- Joins a robot's upper-arm tube to its elbow, and carries the rocker that drives it. 12 a year.
- Datum: the tube's end, on its axis; y runs on along the arm, x to the rear, mm.
- Tube: 40 outside, 2 wall; a crosswise M5 bolt 17 before its end.
- Elbow axis: x −29, y 107. The forearm's root is 24 wide and turns 150° on a 17 pin, in two flanged F6903 bearings (30 outside, 7 wide).
- Rocker axis: x 23, y 22. Two 5 mm plates, 28 apart inside, swing on an 8 pin that turns in a 10 × 25 bush. Their ends are 10 in radius. From x, they reach 47° toward the elbow and 67° toward the tube.
- Loads, in the arm's plane: 2.5 kN at the rocker, 2 kN at the elbow.
- Outdoors.

The rocker plates pass outside the fork, while the forearm turns inside it. One block therefore changes from a solid tongue to two cheeks. It is milled from 6061-T6, 46 mm thick, from both faces, the mouth and the edges.

At the rocker axis both faces are recessed, leaving a 27 mm tongue: 0.5 mm to each plate, and full support for the bush. Pressure on the pin is 2,500 / (8 × 25) = 12.5 MPa.

Further on, a 26 mm slot opens, with 1 mm beside the forearm each way. The cheeks are 10 mm thick and hold the bearings as far apart as the block allows, which steadies the forearm sideways. Six millimetres of wall surround each 30 mm seat.

The tube enters a socket 30 mm deep, bored 40.2 mm to leave room for adhesive. The cross bolt backs the bond up.

The recesses pass close to this socket. They run 75° from x toward the tube, 8° further than the plates, and leave 1.6 mm of wall. At 82° they would cut into the socket: over its last 3 mm a slit up to 0.4 mm wide would open in each, where adhesive escapes.

The model, in CadQuery:

```python
"""Elbow fork."""

from math import acos, atan2, cos, degrees, dist, radians, sin
import cadquery as cq

LEAD_IN = 0.5
BOND = 0.2
DOWEL_FIT = 0.02
BEARINGS = {"6001": (12, 28, 8, 17.1), "6003": (17, 35, 10, 22.8), "6004": (20, 42, 12, 27), "6005": (25, 47, 12, 32), "7201": (12, 32, 10, 18.4),
            "6804": (20, 32, 7, 23.8), "6800": (10, 19, 5, 12.9), "6900": (10, 22, 6, 13.8),
            "F6903": (17, 30, 7, 21.2), "30/6": (6, 17, 9, 9.5)}  # bore, outside, width, inner ring; all are sealed, the 7201 is of angular contact, and the 30/6 has two such rows
UPPER_D = 40
SOCKET_HALF = 23
UPPER_TUBE = (30, 335)
UPPER_BOLTS = (50, 318)
FORK_AT = 305
FORK_GAP = 13
FORK_ROOT = 74
ELBOW = (-29, 442)
ROCKER_PIVOT = (23, 357)
ROCKER_GAP = 14
ELBOW_R = 21


def polar(r, angle, centre=(0, 0)):
    return centre[0] + r * cos(radians(angle)), centre[1] + r * sin(radians(angle))


def bearing_of(a, b):
    """The direction from a to b, in degrees."""
    return degrees(atan2(b[1] - a[1], b[0] - a[0]))


def wrap(*circles):
    """A taut band round circles (x, y, radius), anticlockwise; it passes inside those of negative radius."""
    normals = [bearing_of(a, b) - degrees(acos((a[2] - b[2]) / dist(a[:2], b[:2]))) for a, b in zip(circles, circles[1:] + circles[:1])]
    sketch = cq.Workplane("XY").moveTo(*polar(circles[0][2], normals[-1], circles[0]))
    for k, c in enumerate(circles):
        start, end, following = normals[k - 1], normals[k], circles[(k + 1) % len(circles)]
        turn = (end - start) % 360 if c[2] > 0 else -((start - end) % 360)
        if c[2]:
            sketch = sketch.threePointArc(polar(c[2], start + turn / 2, c), polar(c[2], end, c))
        sketch = sketch.lineTo(*polar(following[2], end, following))
    return sketch.close()


def seat(plane, origin, d, depth, through=False):
    """A bore along the y of a plane, with a lead-in at each open end."""
    end = [(d / 2, depth - LEAD_IN), (d / 2 + LEAD_IN, depth)] if through else [(d / 2, depth)]
    profile = [(0, 0), (d / 2 + LEAD_IN, 0), (d / 2, LEAD_IN), *end, (0, depth)]
    return cq.Workplane(plane, origin=origin).polyline(profile).close().revolve(360, (0, 0, 0), (0, 1, 0))


def make_elbow_fork():
    """Its origin is the mouth of its socket."""
    elbow, pivot = ((x, y - FORK_AT) for x, y in (ELBOW, ROCKER_PIVOT))
    half, depth = SOCKET_HALF, UPPER_TUBE[1] - FORK_AT
    fork = wrap(
        (-half, 0, 0), (half, 0, 0), (half + 7, depth + 6, -7), (*pivot, 10),
        (*elbow, ELBOW_R), (-half - 9, 62, -14), (-half + 6, depth + 8, 6),
    ).extrude(half, both=True)

    # Rounds the four long edges of a square socket.
    socket = cq.Workplane("XZ").rect(2 * half, 2 * half).extrude(-depth).edges("|Y").fillet(11)
    fork = fork.cut(cq.Workplane("XZ").rect(2 * half + 4, 2 * half + 4).extrude(-depth).cut(socket))

    gap = (
        cq.Workplane("XY")
        .box(120, 180 - FORK_ROOT, 2 * FORK_GAP)
        .edges("|X")
        .fillet(6.5)
        .translate((0, (180 + FORK_ROOT) / 2, 0))
    )
    fork = fork.cut(gap)

    cheek = ROCKER_GAP - 0.5
    sweep_of_rocker = wrap(
        (*pivot, 11.5), (*polar(44, -75, pivot), 11.5), (*polar(50, 0, pivot), 11.5), (*polar(44, 52, pivot), 11.5)
    ).extrude(half - cheek)  # it stays clear of the socket
    fork = fork.cut(sweep_of_rocker.translate((0, 0, cheek))).cut(sweep_of_rocker.translate((0, 0, -half)))

    fork = fork.cut(seat("XY", (0, 0, 0), UPPER_D + BOND, depth))
    fork = fork.cut(seat("XZ", (*elbow, -half), BEARINGS["F6903"][1] - DOWEL_FIT, 2 * half, through=True))
    fork = fork.cut(seat("XZ", (*pivot, -cheek), 10, 2 * cheek, through=True))
    bolt = cq.Workplane("XY").center(0, UPPER_BOLTS[1] - FORK_AT).circle(5.2 / 2).extrude(half, both=True)
    return fork.cut(bolt)


result = make_elbow_fork()
```
